A humanoid teaching robot, 400 mm high, needs a left hand without moving fingers. Pupils hang small loads from it, and it often meets the floor first. The datum is the point where the forearm's axis meets its flat lower end.

- The forearm's end measures 25 mm fore and aft. It reaches 12 mm inward and 15.5 mm outward.
- It has two 1.6 mm holes, 4 mm deep, 1 mm outward of the datum and 4.5 mm to the front and back.
- The hand should read as a half-open hand: four fingers, the thumb in front, its back outward.
- A load of 100 g hangs about 25 mm below the wrist.
- The screws must be reached with a straight screwdriver and stay out of sight from the side.
- 1,000 a year.

The fingers bend toward the palm and make a hook for the load when the palm is turned up; the thumb stands opposite. Seen from the front that outline has no undercut, so the mould parts at mid-hand and opens fore and aft, with draft both ways. ABS is tough enough for knocks and takes the shape in one shot, save for one drilled hole. In a sharp corner at the fingers' root a fall could start a crack. So a 1 mm radius leads from the palm to their inner faces, and their backs leave the back of the hand without a step, as a fall on the tips pulls there.

The four fingers are one blade 20 mm wide, set off by three grooves 0.8 mm wide. The blade stays stiff: 1 N some 20 mm from the palm is under 1 MPa. With the forearm pointing down, though, its inner face falls at 62° toward the tips, and a loop would slide off. So the third finger from the front has a 2 mm hole for the load's cord, 25 mm below the wrist. It is drilled through from the back after moulding, where the drill passes behind the thumb.

A solid palm 22 mm wide would sink as it cools. One slide from below hollows it and forms the grooves, and another hollows the back of the hand from the wrist. The lower slide also forms the thumb's inner face, as only 0.3 mm of steel would fit between them. To let the slide go, that face falls back 0.1 mm toward the thumb's tip, from 7.2 to 7.3 mm inward of the datum. The lower hollow also lets the screwdriver in. The screw heads bear 2 mm below the wrist's face, so a 2 × 6 mm tapping screw uses the full 4 mm of the forearm's holes.

The part in build123d (millimetres):

```python
"""Left hand. The wrist's face lies at z = 0, the back of the hand at +x, the thumb at the front."""

import math
from build123d import *

PIN_DRAFT = 0.55
CLEAR = 2.2
HEAD_ROOM = 4.4  # counterbore for a 2 mm low head
YOKE_FLOOR = 2
WRIST_HOLES = [(1, -4.5), (1, 4.5)]
HAND_W = 11
CUT = Mode.SUBTRACT


def xy(z):
    return Plane.XY.offset(z)


def xz(y):
    """Sketch in x and z; it extrudes toward -y."""
    return Plane.XZ.offset(-y)


def yz(x):
    return Plane.YZ.offset(x)


def rect(plane, x0, x1, y0, y1, r=0):
    with BuildSketch(plane) as sketch:
        with Locations(((x0 + x1) / 2, (y0 + y1) / 2)):
            RectangleRounded(abs(x1 - x0), abs(y1 - y0), r) if r else Rectangle(abs(x1 - x0), abs(y1 - y0))
    return sketch.sketch


def discs(plane, d, centres=((0, 0),)):
    with BuildSketch(plane) as sketch:
        with Locations(*centres):
            Circle(d / 2)
    return sketch.sketch


def outline(plane, corners):
    """A polygon of corners (x, y) or (x, y, radius)."""
    points, runs = [Vector(c[:2]) for c in corners], []
    for k, (corner, p) in enumerate(zip(corners, points)):
        a, b = (points[k - 1] - p).normalized(), (points[(k + 1) % len(points)] - p).normalized()
        r, half = corner[2] if len(corner) > 2 else 0, math.acos(max(-1, min(1, a.dot(b)))) / 2
        runs.append([p + a * (r / math.tan(half)), p + (a + b).normalized() * (r / math.sin(half) - r), p + b * (r / math.tan(half))] if r else [p])
    return region(plane, runs)


def region(plane, runs):
    """The sketch inside a row of points and three-point arcs, joined by lines."""
    edges = []
    for before, run in zip(runs[-1:] + runs, runs):
        if math.dist(tuple(before[-1]), tuple(run[0])) > 1e-6:
            edges.append(Edge.make_line(before[-1], run[0]))
        if len(run) == 3:
            edges.append(Edge.make_three_point_arc(*run))
    with BuildSketch(plane) as sketch:
        add(Face(Wire(edges)))
    return sketch.sketch


def finger_grooves():
    """What is cut from the fingertips to set off four fingers; it is open downward."""
    with BuildPart() as grooves:
        for y in (-HAND_W / 2 + 0.5, 0, HAND_W / 2 - 0.5):
            extrude(outline(xz(y), [(15, -21), (13.6, -23), (6.9, -34.3), (4, -34.3), (4, -40), (15, -40)]), 0.4, both=True)
    return grooves.part


palm = [(-4, 0), (9, 0), (9, -3), (13, -3, 1), (13, -15), (-9.5, -15, 1), (-9.5, -3, 1), (-4, -3)]
fingers = [(9.4, -14), (12.96, -14), (13.8, -24.5, 3), (7.4, -35.5, 0.8), (4.8, -33.8, 0.8), (10.2, -23.6, 2)]
root = [(8, -14.3), (10.5, -14.3), (10.5, -17), (9.67, -17), (9.5, -14.98, 1), (8, -14.98)]  # its radius leads from the palm to the fingers, and runs out just inside both
lean = (HAND_W - 1) * math.tan(math.radians(PIN_DRAFT))
thumb = [(-11, -4, 0.6), (-8, -4), (-7.2, -15), (-7.3, -25, 0.8), (-10.2, -25, 1.2), (-11.5, -15, 2)]  # the lower slide forms its inner face, which falls back toward the tip
with BuildPart() as hand:
    for way in (-1, 1):
        extrude(outline(xz(0), palm), way * HAND_W, taper=PIN_DRAFT)
        extrude(outline(xz(0), fingers), way * (HAND_W - 1), taper=PIN_DRAFT)
        loft([outline(xz(0), root), outline(xz(way * (HAND_W - 1)), [(x + lean, z + lean, *r) for x, z, *r in root])], ruled=True)
        extrude(outline(xz(0), [(12, -4.5), (15.2, -5), (15.2, -12), (12, -12.6)]), way * 6, taper=2)
    extrude(outline(xz(0), thumb), HAND_W - 0.5, taper=PIN_DRAFT)
    add(finger_grooves(), mode=CUT)
    extrude(discs(yz(7), 2, [(2.5, -25)]), 8, mode=CUT)  # for the load's cord; drilled from the back, behind the thumb
    extrude(discs(xz(0.5 - HAND_W), 1.4, [(-9.2, -17.5), (-8.8, -21.5)]), -2.5, mode=CUT)
    for way in (-1, 1):
        extrude(outline(xz(way * HAND_W), [(-4, -15.5), (-2.5, -9, 2), (4.5, -9, 2), (6, -15.5)]), way * 0.6, dir=(0, -1, 0), mode=CUT)
    extrude(discs(xz(HAND_W), 2.2, [(0, -12.5)]), 2, mode=CUT)
    extrude(rect(xy(0), -3.8, 8.8, 0.3 - HAND_W, HAND_W - 0.3), -1)
    extrude(rect(xy(-15), -6.9, 4.2, 2 - HAND_W, HAND_W - 2, 1), 10.4, taper=PIN_DRAFT, mode=CUT)  # the hollow of the palm
    extrude(rect(xy(0), 6, 11.2, 2 - HAND_W, HAND_W - 2, 1), -13, taper=PIN_DRAFT, mode=CUT)
    extrude(discs(xy(0), CLEAR, WRIST_HOLES), -YOKE_FLOOR, mode=CUT)
    extrude(discs(xy(-5), HEAD_ROOM, WRIST_HOLES), 5 - YOKE_FLOOR, mode=CUT)

result = hand.part
```
